This cover closes the robot's right front corner. Datum: x from the machine's centreline, y from the middle of the side door, z from the ground.

- The door ends at y 640; there its face runs through (x, z) = (860, 1446), (1025, 1248), (1025, 647) and (835, 461). Lie flush with it.
- The nose panel ends at x 600, on an arc of 2,340 mm radius whose front is at y 1505.
- The bonnet lies on top. Its outer face falls at 15 degrees from z 1444 at y 700 to y 985, then at 24. It is 2.5 mm thick.
- The front bumper lies below, from z 598 to 718. Its ends turn in behind the cover's lower edge, back to y 1307.
- Three brackets with M8 screws, their holes at (x, y, z) = (948, 1004, 678), (879, 1194, 678) and (961, 968, 1121). Their faces look to the right, turned 20 degrees toward the nose.
- M18 sensors at y 985 and 1295, z 840.
- A lamp, 140 × 24, near (755, 1345, 1000), sunk in, with M6 studs 90 apart.

Sun, rain, stones. 30 a year, without closed moulds.

Curved side, curved nose and sloping facets meet in this corner, which no folded sheet can follow. At 30 a year a one-sided tool is enough, so the cover is ASA sheet drawn over it, with a 4 mm wall. ASA stands sunlight, and its colour goes right through, so stone chips don't show.

Drawn sheet thins at sharp edges. The outer edges are therefore rounded to 32 mm, and the lamp lies in a groove that runs out at both ends, with its upper and lower walls sloped 42 degrees from the floor.

A router trims the edges. The top edge follows the bonnet's underside with 0.5 mm of play, and the lower edge falls to z 365 along the side, then rises to 725 toward the nose. The holes are drilled in a jig: two of 18.5 mm for sensors, two of 6.6 for the lamp's studs and one of 9 for its lead. The brackets' nuts, 13.5 mm high, are glued inside, so no screws show.

The part in build123d (millimetres):

```python
"""Right front cover."""

from functools import cache
from math import cos, radians, sin, tan
from build123d import *

X, Y, Z = Vector(1, 0, 0), Vector(0, 1, 0), Vector(0, 0, 1)
CLEAR = {3: 3.4, 4: 4.5, 5: 5.5, 6: 6.6, 8: 9, 10: 11, 12: 13.5, 14: 15.5, 16: 17.5, 20: 21}
WEDGE = 2  # roof and creases rise toward the tail
ROOF_Z = 1468
ROOF_X = 820
DOOR_X, DOOR_Y, SEAM, GAP = 1025, 640, 6, 2
COVER_Y = DOOR_Y + SEAM
DOOR_SECTION = [(ROOF_X + GAP, 0), (860, 0), (DOOR_X, -198), (DOOR_X, -798), (835, -984)]  # x, and height over the roof plane
BONNET_BENDS, BONNET_SLOPES, BONNET_R = (700, 985), (15, 24), 600
PANEL_T = 2.5
PANEL_R = 4
WALL, ROUND, BONNET_PLAY = 4, 32, 0.5  # white covers: wall, edge radius, and the gap under the bonnet
SIDE_FLAT_Y, SIDE_R, SIDE_TAPER = 720, 700, 20  # the front covers sweep in toward the nose
NOSE_Y, NOSE_R, NOSE_Z, FRONT_LOW_Z = 1505, 2340, 725, 365
NOSE_X = 600
RECESS_R = 14
HEAD_LAMP_AT = (755, 1345, 1000)
HEAD_LAMP_RISE = 14
HEAD_LAMP_STUDS = (-45, 45)
SENSOR_Z = 840
FRONT_SENSORS_Y = (985, 1295)
SENSOR_HOLE = 18.5


def outline(points, radii=None):
    """A face through points; radii rounds its corners, one number for each."""
    face = Face(Wire.make_polygon(points))
    for point, r in zip(points, radii or ()):
        if r:
            face = face.fillet_2d(r, [face.vertices().sort_by_distance(Vector(point))[0]])
    return face


def frame_at(at, z=Z, x=None):
    return Location(Plane(Vector(at), x_dir=x, z_dir=z))


def point(place, *local):
    return Plane(place).from_local_coords(Vector(*local))


def roof_z(y, below=0):
    return ROOF_Z - y * tan(radians(WEDGE)) - below / cos(radians(WEDGE))


def facet(a, b, c, inside):
    """The plane through three points, facing away from inside."""
    a = Vector(a)
    normal = (Vector(b) - a).cross(Vector(c) - a).normalized()
    return Plane(a, z_dir=normal if normal.dot(Vector(inside) - a) < 0 else -normal)


def meet(p, q, r):
    """The corner of three planes."""
    a, b, c = p.z_dir, q.z_dir, r.z_dir
    return (b.cross(c) * a.dot(p.origin) + c.cross(a) * b.dot(q.origin) + a.cross(b) * c.dot(r.origin)) / a.dot(b.cross(c))


def on_facet(plane, x=None, y=None, z=None):
    """The place on a facet with two given coordinates: Z points out, X is level."""
    at = meet(plane, *(Plane(axis * v, z_dir=axis) for axis, v in ((X, x), (Y, y), (Z, z)) if v is not None))
    return frame_at(at, plane.z_dir, Z.cross(plane.z_dir))


def carve(solid, planes, inset=0):
    for plane in planes:
        solid = solid.split(plane.offset(-inset), Keep.BOTTOM)
    return solid


def space(x0, x1, y0=-2400, y1=1800, z0=-300, z1=1800):
    return Solid.make_box(x1 - x0, y1 - y0, z1 - z0, Plane((x0, y0, z0)))


def drill_at(d, places, depth):
    """Holes through a cover at places on its outer face."""
    add([Solid.make_cylinder(d / 2, depth + 2, Plane(point(p, 0, 0, 1), z_dir=-Plane(p).z_dir)) for p in places], mode=Mode.SUBTRACT)


def door_point(k, y):
    """Corner k of the door's section at y."""
    x, height = DOOR_SECTION[k]
    return Vector(x, y, roof_z(y, -height))


def door_facet(k):
    return facet(door_point(k, 0), door_point(k, 100), door_point(k + 1, 0), (0, 0, 900))


def pocket(place, walls):
    """The planes of a recess whose floor is the XY plane of place; each wall is (direction, distance, slope)."""
    floor = Plane(place)
    planes = [-floor]
    for turn, distance, slope in walls:
        out = floor.x_dir * cos(radians(turn)) + floor.y_dir * sin(radians(turn))
        planes.append(Plane(floor.origin + out * distance, z_dir=out * sin(radians(slope)) - floor.z_dir * cos(radians(slope))))
    return planes


def recessed(core, room, walls, depth):
    """The core with rounded edges and a lamp's recess, depth under the outer face; the recess's floor and rim are blended."""
    body = core.solid().offset_3d([], ROUND - depth, kind=Kind.ARC)
    hollow = carve(room, walls, RECESS_R).offset_3d([], RECESS_R + depth, kind=Kind.ARC)
    skin, both = (body - hollow).solid(), (body.shell(), hollow.shell())
    return skin.fillet(RECESS_R + WALL - depth, [edge for edge in skin.edges() if all(shell.distance_to(edge @ 0.5) < 0.01 for shell in both)])


BONNET_LINE = [Vector(0, DOOR_Y + 2 * GAP, roof_z(DOOR_Y + 2 * GAP)), Vector(0, BONNET_BENDS[0], roof_z(BONNET_BENDS[0]))]
for end_y, slope in zip((BONNET_BENDS[1], NOSE_Y), BONNET_SLOPES):
    BONNET_LINE.append(BONNET_LINE[-1] + Vector(0, 1, -tan(radians(slope))) * (end_y - BONNET_LINE[-1].Y))
BONNET_FACETS = [Plane(a, x_dir=X, z_dir=X.cross(b - a)) for a, b in zip(BONNET_LINE, BONNET_LINE[1:])]
BONNET_SEAT = [plane.offset(-PANEL_T - BONNET_PLAY) for plane in BONNET_FACETS]
FRONT_IN, FRONT_APEX, FRONT_KINK = (700, 900, 900), (1010, 863, 1328), BONNET_LINE[2] + X * 745
SIDE_WAY = Vector(cos(radians(SIDE_TAPER)), sin(radians(SIDE_TAPER)), 0)
SIDE_CENTRE, NOSE_CENTRE = Vector(DOOR_X - SIDE_R, SIDE_FLAT_Y, 0), Vector(0, NOSE_Y - NOSE_R, 0)
FRONT_SIDE = Plane(SIDE_CENTRE + SIDE_WAY * SIDE_R, z_dir=SIDE_WAY)
FRONT_FACETS = [facet(door_point(2, COVER_Y), FRONT_APEX, door_point(1, COVER_Y), FRONT_IN),
                facet(door_point(1, COVER_Y), FRONT_APEX, FRONT_KINK, FRONT_IN),
                facet(FRONT_KINK, (1005, 890, 1312), (830, 1385, 1108), FRONT_IN),
                facet((200, 1497, 1055), (830, 1353, 1095), (200, 1415, 1178), FRONT_IN),
                facet((0, NOSE_Y, 1045), (200, NOSE_Y, 1045), (0, 1410, 1180), FRONT_IN)]
FRONT_ARCH = [-door_facet(3), facet((1022, 740, 625), (978, 975, 365), (840, 699, 447), (1000, 600, 200))]
FRONT_EDGE = [(COVER_Y - 40, 462), (690, 460), (815, FRONT_LOW_Z), (1281, FRONT_LOW_Z), (1336, NOSE_Z), (NOSE_Y, NOSE_Z)]  # the lower edge, seen from the side
FRONT_EDGE_R = (0, 60, 30, 30, 30, 0)
HEAD_LAMP_WAY = Vector(0.52, 0.85, 0).normalized()
HEAD_LAMP = frame_at(HEAD_LAMP_AT, HEAD_LAMP_WAY, HEAD_LAMP_WAY.cross(Z)) * Rot(0, 0, -HEAD_LAMP_RISE)
HEAD_RECESS = pocket(HEAD_LAMP, [(90, 22, 42), (270, 22, 42)])
FRONT_SENSORS = [on_facet(FRONT_SIDE, y=y, z=SENSOR_Z) for y in FRONT_SENSORS_Y]


@cache
def front_skin(depth):
    """The solid inside the skin of the right half of the front, depth under its outer face."""
    bend = [SIDE_CENTRE + X.rotate(Axis.Z, SIDE_TAPER * k / 2) * (SIDE_R - ROUND) for k in range(3)]
    far, back = bend[2] + Z.cross(SIDE_WAY) * 700, Vector(-100, 500, 0)
    corners = [bend[2], far, Vector(back.X, far.Y, 0), back, Vector(bend[0].X, back.Y, 0), bend[0]]
    plan = Face(Wire([Edge.make_three_point_arc(*bend), *(Edge.make_line(a, b) for a, b in zip(corners, corners[1:]))]))
    core = Solid.extrude(plan.translate(Z * 250), Z * 1350) & Solid.make_cylinder(NOSE_R - ROUND, 1800, Plane(NOSE_CENTRE, x_dir=-Y, z_dir=Z))
    core = carve(core.solid(), FRONT_FACETS, ROUND) - carve(space(500, 1500), FRONT_ARCH, -ROUND)
    return recessed(core, space(560, 1200, y0=1000), HEAD_RECESS, depth)


def front_trim():
    """The corner cover seen from the side, drawn in XY: the router's line along the lower edge and under the bonnet."""
    upright = lambda y: Plane((0, y, 0), z_dir=Y)
    seat = [meet(Plane.YZ, *pair) for pair in zip([upright(NOSE_Y), *BONNET_SEAT[::-1]], [*BONNET_SEAT[::-1], upright(FRONT_EDGE[0][0])])]
    return outline(FRONT_EDGE + [(p.Y, p.Z) for p in seat], (*FRONT_EDGE_R, 0, BONNET_R - BONNET_PLAY, PANEL_R - BONNET_PLAY, 0))


with BuildPart() as part:
    add(front_skin(0))
    add(space(NOSE_X + 1, 1200, y0=COVER_Y), mode=Mode.INTERSECT)
    add(front_skin(WALL), mode=Mode.SUBTRACT)
    extrude(Plane.YZ * front_trim(), 1200, dir=X, mode=Mode.INTERSECT)
    drill_at(SENSOR_HOLE, FRONT_SENSORS, WALL)
    drill_at(CLEAR[6], [HEAD_LAMP * Pos(u, 0) for u in HEAD_LAMP_STUDS], WALL)
    drill_at(CLEAR[8], [HEAD_LAMP], WALL)

result = part.part
```
